- Takes the correction weights at one end of a motor's rotor; the same part serves both ends. 40,000 a year.
- The rotor weighs about 4 kg and turns at up to 3,000 r/min. Each end needs up to 30 g mm of correction, in steps no coarser than 16 g mm.
- Datum: the end face of the rotor core, 98 mm in diameter with magnets round its rim.
- Shaft: 42.08 mm at this seat. The front ring backs on a 48 mm collar. Under that ring, against the collar, the shaft has a grinding relief 1.3 mm wide and 0.3 mm deep.
- At the front, four screw tips stand 2.5 mm from the datum, from 42.5 mm radius outward. A fixed steel ring, from 35.5 mm radius outward, stands 3.5 mm from it.
- Weights must not be able to fly outward.

Weights set in closed holes cannot fly outward, so the part is a flat disc with a ring of holes. It is blanked with its holes from 2 mm S355, and only the bore is turned, because that is the one fit.

Twelve holes of 5 mm lie on a 68 mm circle. A hole filled flush with steel holds 0.31 g, which at 34 mm radius is 10 g mm, finer than the step allowed. Five neighbouring holes add up to 39 g mm, above the 30 needed.

The outside is 82 mm. Its rim at 41 mm radius passes inside the screw tips, and stays 8 mm inside the rim of the core, away from the magnets. At 2 mm thick it also clears the fixed ring by 1.5 mm.

The 42 mm bore is 0.08 mm tight on the shaft, so the ring is warmed to go on. A 0.3 mm chamfer leads it. At the front the grinding relief leaves 0.7 mm of the ring's 2 mm to grip, and the core and the collar hold the ring between them.

CAD program (OpenSCAD, mm):

```openscad
// Balance ring.

$fn = 192;

CORE_SEAT_D = 42;
BALANCE_D = 82;
BALANCE_T = 2;
BALANCE_CIRCLE = 68;
BALANCE_HOLES = 12;
BALANCE_HOLE = 5;
RING_CHAMFER = 0.3;

eps = 0.01;

module make_ring(bore, outside, height) {
    linear_extrude(height)
        difference() {
            circle(d = outside);
            circle(d = bore);
        }
}

difference() {  // weights go into its holes
    make_ring(CORE_SEAT_D, BALANCE_D, BALANCE_T);

    // chamfer at the top of the bore
    translate([0, 0, BALANCE_T - RING_CHAMFER - eps])
        cylinder(h = RING_CHAMFER + 2 * eps,
                 r1 = CORE_SEAT_D / 2 - eps,
                 r2 = CORE_SEAT_D / 2 + RING_CHAMFER + eps);

    for (i = [0 : BALANCE_HOLES - 1])
        rotate([0, 0, i * 360 / BALANCE_HOLES])
            translate([BALANCE_CIRCLE / 2, 0, -eps])
                cylinder(h = BALANCE_T + 2 * eps, d = BALANCE_HOLE);
}
```
